- Keeps two neighbouring coils apart behind a generator's core. Neighbours always belong to different phases: up to 1,220 V peak, at runaway speed.
- Datum: core axis; z = 0 on the core's rear face.
- The 36 coil heads together fill a ring from radius 52 to 74 and z = 4 to 20.5, with its outer top edge bevelled 6 × 9.
- From its top, each coil falls at 31.5° both ways: in the outer layer to a slot 13.5° round, in the inner layer to one 16.5° round the other way.
- A paper hoop, at radius 63 to 63.25, parts the layers up to z = 15.3.
- The heads are pressed to shape with the separators in place, then varnished; 115 °C in use.
- 54,000 a year.

The gap between two coils runs down one way outside the hoop and the other way inside it. One flat blank can follow it if it is slit: the slit sits astride the hoop, and the two legs fold apart, each at 31.5°. Above the fold the paper stays whole and stands upright between the tops of the coils.

Aramid paper of 0.25 mm, die cut, takes the fold and the baking. The fold has a 0.5 mm inner radius, so the fibres do not crack.

The legs reach 15.5° and 18.5° round, to the near edge of the slot in which the coil lying on them ends, so no bare stretch is left beside the core. The edges stand 1 mm proud of the coils inside, outside and on top, so that wires of two phases cannot touch over an edge there. Along the slit the legs meet the hoop's faces without a lap. A 0.67 mm wire that lies against the hoop touches the leg half its thickness, about 0.3 mm, from that edge, so the paper still parts the phases there, provided that the slit is cut at most 0.2 mm wider than the hoop is thick.

CAD program (FreeCAD, mm):

```python
"""Rear phase separator. Slit astride the hoop, with a leg folded down each way. z = 0 is the core's face."""

import math
import FreeCAD as App
import Part
from FreeCAD import Vector

POLES = 12
POLE_PITCH = 360 / POLES
SLOTS = 36
SLOT_COIL_R = 52
SLOT_PITCH = 360 / SLOTS
PAPER_T, LINER_CUFF = 0.25, 4
HEAD_BORE, HEAD_D, HEAD_H = 2 * SLOT_COIL_R, 148, 20.5  # the wedges slide in under the heads
HEAD_BEVEL_W, HEAD_BEVEL_H, HEAD_R = 6, 9, 4  # the bevel faces the cover's spigot
HEAD_SLOPE, FOLD_Z, NOSE_ANGLE = 31.5, 14.9, 13.5  # a coil's legs climb from their slots to its nose, which stands that far round from the outer one's
SIDE_ANGLE = 3  # half a slot's greatest width
INNER_SEPARATOR_D = 126
FOLD_R, PAPER_LAP = 0.5, 1  # a folded paper lies between each two coils, from the cuffs up, and stands proud of them inside, outside and on top
FOLD_TOP = FOLD_Z + (FOLD_R + PAPER_T / 2) * math.tan(math.radians(90 - HEAD_SLOPE) / 2)
OUTER, INNER = -1, 1  # the way round in which a layer's legs fall from the noses
LEG_SPAN = {OUTER: NOSE_ANGLE, INNER: POLE_PITCH - NOSE_ANGLE}

ORIGIN = Vector(0, 0, 0)
X_AXIS, Y_AXIS, Z_AXIS = Vector(1, 0, 0), Vector(0, 1, 0), Vector(0, 0, 1)


def outline(corners, u_axis):
    """A closed outline through (u, v) or (u, v, corner radius)."""
    points = [u_axis * corner[0] + Z_AXIS * corner[1] for corner in corners]
    bends = []
    for i, corner in enumerate(corners):
        point = points[i]
        if len(corner) == 2:
            bends.append([point])
            continue
        radius = corner[2]
        back = (points[i - 1] - point).normalize()
        ahead = (points[(i + 1) % len(points)] - point).normalize()
        half = back.getAngle(ahead) / 2
        start = point + back * (radius / math.tan(half))
        middle = point + (back + ahead).normalize() * (radius / math.sin(half) - radius)
        end = point + ahead * (radius / math.tan(half))
        bends.append([start, middle, end])
    edges = []
    for i, bend in enumerate(bends):
        edges.append(Part.LineSegment(bends[i - 1][-1], bend[0]).toShape())
        if len(bend) == 3:
            edges.append(Part.Arc(*bend).toShape())
    return Part.Face(Part.Wire(edges))


def head_section(proud=0):
    """The ring that the coil heads are pressed to, or one that stands so far proud of it. z = 0 is the core's face."""
    inside, outside = HEAD_BORE / 2 - proud, HEAD_D / 2 + proud
    bottom, top = LINER_CUFF - proud, HEAD_H + proud
    bevel = math.atan2(HEAD_BEVEL_W, HEAD_BEVEL_H)  # from upright
    bevel_z = HEAD_H - HEAD_BEVEL_H + proud * math.tan(bevel / 2)
    bevel_r = HEAD_D / 2 - HEAD_BEVEL_W + proud * math.tan((math.pi / 2 - bevel) / 2)
    radius = HEAD_R + proud
    return outline([(inside, bottom), (outside, bottom), (outside, bevel_z, radius), (bevel_r, top, radius),
                    (inside, top, radius)], X_AXIS)


def layer_section(way, proud=0):
    """That layer's side of the hoop, and over the hoop its share of the nose."""
    middle, top = (INNER_SEPARATOR_D + PAPER_T) / 2, 2 * HEAD_H
    face, far = middle - way * PAPER_T / 2, middle - way * HEAD_H
    side = outline([(far, 0), (face, 0), (face, FOLD_TOP), (middle, FOLD_TOP), (middle, top), (far, top)], X_AXIS)
    return head_section(proud).common(side).Faces[0]


def behind_separator(way, side):
    """All that lies behind and under a phase separator's leg in that layer, up to its near (-1) or its far face (1). The upright stands on +x."""
    slope, skin, run, top = math.radians(HEAD_SLOPE), side * PAPER_T / 2, 2 * HEAD_H, 2 * HEAD_H
    fold = FOLD_Z + skin * (1 - math.sin(slope)) / math.cos(slope)
    foot = fold - (run - skin) * math.tan(slope)
    room = outline([(way * skin, top), (way * skin, fold, FOLD_R + PAPER_T / 2 - skin), (way * run, foot), (-way * run, foot), (-way * run, top)],
                   Y_AXIS)
    return room.extrude(X_AXIS * HEAD_D)


def sector(section, start, end):
    return section.rotated(ORIGIN, Z_AXIS, min(start, end)).revolve(ORIGIN, Z_AXIS, abs(end - start))


def separator_reach(way):
    """How far round a separator's leg runs, to the cuff of the coil that lies on it."""
    return LEG_SPAN[way] + SLOT_PITCH / 2 - SIDE_ANGLE


def separator_leg(way):
    leg = behind_separator(way, 1).cut(behind_separator(way, -1))
    return leg.common(sector(layer_section(way, PAPER_LAP), -way * SLOT_PITCH, way * separator_reach(way)))


paper = separator_leg(OUTER).fuse(separator_leg(INNER)).removeSplitter()

result = paper
Part.show(result)
```
